We need the outer shell for the flooded tail of an underwater glider. Measure x forward from its blunt end, angles from port over the top.
- Front: it slips over a round seat, radius 91.5 mm at x 237 rising to 92.9 at x 250, with M4 threads at x 243 at 0, 60, 120, 180, 240 and 310°. The hull goes on at radius 97.5.
- Rear: an antenna fin with a 19 mm spigot and four M6 screws on a 33 mm circle, at 45, 135, 225 and 315°, brings in 37 N m. A 49 mm steel ring backs the screws inside.
- Inside: a bladder, 18 above the axis, radius 56 at x 115 and 37 at x 45.
- A weight 44 across, x 112 to 210, centred 66 below the axis, must fall out, also nose up.
- Fingers must reach a 17 mm plug at x 192 to 222, 49 to port and 44 down.

Sea water, 60 °C on deck. 30 a year, little tooling money, no lay-up.

Water stands on both sides, so the shell carries no depth pressure, only flow, handling and the fin's 37 N m. At 30 a year a formed sheet needs just a plug, so I choose ASA, which stands sunlight, and paint it. The skin narrows steadily from radius 97.5 to 26 and lifts off the plug. The wall is 4.3 mm. At x 115 the skin is about 80 in radius, which leaves about 75 inside for a bladder that reaches 74.

The flat end has a 19.5 mm hole for the spigot and four 6.6 mm holes. Its bending under the antenna load has to be tested.

The weight's window is 56 by 150 mm, from x 66 to 216: 6 mm free on each side, and 46 mm aft, where the weight slides with the nose up. A 70 by 76 mm window opens over the plug. Two 8 mm holes help the tail flood and drain. The six screws are countersunk, and the odd one at 310° allows only one position.

The model, in build123d:

```python
"""Tail fairing. z runs forward from the blunt end (the brief's x), x to port, y up."""

import math
from build123d import *

HULL_R = 100
TAIL_LENGTH = 250
CLEAR = {2: 2.2, 3: 3.4, 4: 4.5, 5: 5.5, 6: 6.6, 8: 9}
SUNK_HEAD = 2.24  # head of ISO 10642 over its thread
SEAT = 14
TAIL_SCREWS = 6
KEY_SHIFT = 10  # one screw is out of step, so that the fairing fits one way only
TAIL_SKIN = [(26, 0), (38, 7), (49, 20), (63, 50), (77, 100), (89, 170), (97.5, TAIL_LENGTH)]
FAIRING_T = 4.3
WEIGHT_WINDOW = (56, 150, 6)
PLUG_WINDOW, PLUG_WINDOW_X, PLUG_ANGLE = (70, 76, 6), 186, -36  # finger and thumb turn the shorting plug
FLOOD_D = 8
TAIL_FLOOD = 215
FLOOD_ANGLES = (90, 235, 305)
TAIL_HEAD_R = 96.4
TAIL_SPIGOT_D = 19
TAIL_BOLT_R = 16.5
WEIGHT_X = 210
WEIGHT_WINDOW_X = WEIGHT_X + 6 - WEIGHT_WINDOW[1] / 2  # it reaches aft, where the weight falls with the nose up
LOW = (Align.CENTER, Align.CENTER, Align.MIN)
HIGH = (Align.CENTER, Align.CENTER, Align.MAX)


def polar(r, angle, centre=(0, 0)):
    return (centre[0] + r * math.cos(math.radians(angle)), centre[1] + r * math.sin(math.radians(angle)))


def circle_of(r, count, start=0, centre=(0, 0)):
    return [polar(r, start + k * 360 / count, centre) for k in range(count)]


def facing(way, points):
    """Places whose z points that way, out of the face that the points lie on."""
    return [Plane(origin=p, z_dir=way).location for p in points]


def under(z, spots):
    return facing((0, 0, -1), [(x, y, z) for x, y in spots])


def around(r, z, angles):
    return [Plane(origin=(*polar(r, a), z), z_dir=(*polar(1, a), 0)).location for a in angles]


def disc(d, z0, z1, at=(0, 0), mode=Mode.ADD):
    with Locations((*at, min(z0, z1))):
        Cylinder(d / 2, abs(z1 - z0), align=LOW, mode=mode)


def bore(d, z0, z1, at=(0, 0)):
    disc(d, z0, z1, at, Mode.SUBTRACT)


def drill(places, d, depth):
    with Locations(*places):
        Cylinder(d / 2, depth, align=HIGH, mode=Mode.SUBTRACT)


def countersink(places, d, depth, above=0):
    """A clearance hole for an ISO 10642 screw; the seat is opened upward where the face is curved."""
    drill(places, CLEAR[d], depth)
    r = SUNK_HEAD * d / 2 + above
    with Locations(*[place * Pos(0, 0, above) for place in places]):
        Cone(d / 2, r, r - d / 2, align=HIGH, mode=Mode.SUBTRACT)
        Cylinder(r, 2, align=LOW, mode=Mode.SUBTRACT)


TAIL_BOLTS = circle_of(TAIL_BOLT_R, 4, 45)
TAIL_ANGLES = [k * 360 / TAIL_SCREWS + KEY_SHIFT * (k == TAIL_SCREWS - 1) for k in range(TAIL_SCREWS)]


def fairing_section(skin, wall=0):
    """The half section of what lies a wall's thickness under a skin, which is listed from its blunt end to its rim."""
    way = math.copysign(1, skin[-1][1] - skin[0][1])
    curve = Edge.make_spline([Vector(p) for p in skin])
    inward = [curve @ (k / 12) + (curve % (k / 12)).rotate(Axis.Z, way * 90) * wall for k in range(13)]
    floor, rim = (inward[0].X, skin[0][1] + way * wall), (inward[-1].X, skin[-1][1])
    with BuildSketch(Plane.XZ) as section:
        with BuildLine():
            Spline(floor, *inward[1:-1], rim)
            Polyline(rim, (0, rim[1]), (0, floor[1]), floor)
        make_face()
    return section.sketch


with BuildPart() as fairing:
    revolve(fairing_section(TAIL_SKIN) - fairing_section(TAIL_SKIN, FAIRING_T), Axis.Z)
    bore(TAIL_SPIGOT_D + 0.5, 0, FAIRING_T)
    drill(under(0, TAIL_BOLTS), CLEAR[6], FAIRING_T)
    countersink(around(TAIL_HEAD_R, TAIL_LENGTH - SEAT / 2, TAIL_ANGLES), 4, 6, above=0.4)
    drill(around(HULL_R, TAIL_FLOOD, FLOOD_ANGLES[:2]), FLOOD_D, 16)
    with BuildSketch(Plane.YZ.rotated((0, 0, PLUG_ANGLE))):
        with Locations((0, PLUG_WINDOW_X)):
            RectangleRounded(*PLUG_WINDOW)
    extrude(amount=HULL_R, mode=Mode.SUBTRACT)
    with BuildSketch(Plane.XZ):
        with Locations((0, WEIGHT_WINDOW_X)):
            RectangleRounded(*WEIGHT_WINDOW)  # the drop weight falls through here
    extrude(amount=HULL_R, mode=Mode.SUBTRACT)

result = fairing.part
```
